- Guards the seal and motor of a mower's cutter from thrown grass, and travels up and down with them.
- Datum: the motor cup's flat underside and its axis; depths count downward.
- Three M4 screws hold it, at 15 mm radius and 90, 210 and 330 degrees. Three screw heads, 8 mm across, stand at 30, 150 and 270 degrees.
- A rubber seal's foot, 1.5 mm thick with a 41 mm bore, must be clamped against the cup.
- Below turns a blade disc at 3,100 rpm. A ring on it, 45.6 mm across, reaches up to 6.7 mm depth, and its bosses up to 10.7 mm, out to 70 mm radius. The blades sweep 90 mm radius at 22.4 mm depth. The motor's shaft, 10 mm across, comes down through the middle to the disc's hub, which is 34 mm across and reaches up to 8.8 mm depth.
- The housing leaves 101 mm radius, and its floor is 9 mm above the datum. The seal's folds fill 51 mm radius above.
- Wet clippings. 20,000 a year.

Clippings thrown up by the blades are the enemy, so the plate must cover their whole circle and let nothing creep in at the shaft. Glass-filled polypropylene takes up almost no water and stays flat.

At 98 mm radius it reaches past the blade tips, and a skirt at its edge goes down to 14.2 mm depth, still 8 mm above the blades. Near the middle, a ring hangs round the disc's own ring and overlaps it by 3.5 mm, with 1.5 mm between them. Long grass has to turn twice to get to the shaft.

A raised middle, 40 mm across, seats on the cup. Round it the plate lies 1.2 mm lower, which squeezes the seal's foot by a fifth. Wide holes clear the motor's screw heads. Twelve ribs on top stiffen the 3 mm plate outside the folds.

CAD program (CadQuery, mm):

```python
"""Shield, drawn round its axis with the cutter at its highest: z points up from the ground, and the cup's underside, the brief's datum, lies at z = CUP_Z."""

import math
import cadquery as cq

WELL_R = 53
SHIELD_Z, SHIELD_R = 78.8, 98
CUP_Z = 83
MOTOR_PCD = 30


def polar(r, degrees):
    return r * math.cos(math.radians(degrees)), r * math.sin(math.radians(degrees))


def rim(r):
    """Picks the circular edges of radius r."""
    return lambda e: e.geomType() == "CIRCLE" and abs(e.radius() - r) < 0.01


MOTOR_SCREWS = [polar(MOTOR_PCD / 2, 30 + 120 * k) for k in range(3)]
SHIELD_SCREWS = [polar(MOTOR_PCD / 2, 90 + 120 * k) for k in range(3)]

top = SHIELD_Z + 3
shield = (
    cq.Workplane("XZ")
    .polyline([(7, SHIELD_Z), (24, SHIELD_Z), (24.2, SHIELD_Z - 6), (26, SHIELD_Z - 6), (26.2, SHIELD_Z), (SHIELD_R - 6, SHIELD_Z), (SHIELD_R - 2.8, SHIELD_Z - 10), (SHIELD_R, SHIELD_Z - 10),
               (SHIELD_R - 4, top), (20, top), (20, CUP_Z), (7, CUP_Z)])
    .close()
    .revolve(360, (0, 0, 0), (0, 1, 0))
)
shield = shield.edges().filter(rim(SHIELD_R - 6)).fillet(2)
shield = shield.edges().filter(rim(SHIELD_R - 4)).fillet(4)

rib_start, rib_end = WELL_R + 2, SHIELD_R - 9
ribs = (
    cq.Workplane("XY", origin=(0, 0, top - 1))
    .polarArray((rib_start + rib_end) / 2, 0, 360, 12)
    .rect(rib_end - rib_start, 1.9)
    .extrude(6, taper=0.6)
)

base = cq.Workplane("XY", origin=(0, 0, SHIELD_Z))
motor_holes = base.pushPoints(MOTOR_SCREWS).circle(8.6 / 2).extrude(5)
shield_holes = base.pushPoints(SHIELD_SCREWS).circle(4.4 / 2).extrude(5)

result = shield.union(ribs).cut(motor_holes).cut(shield_holes)
```
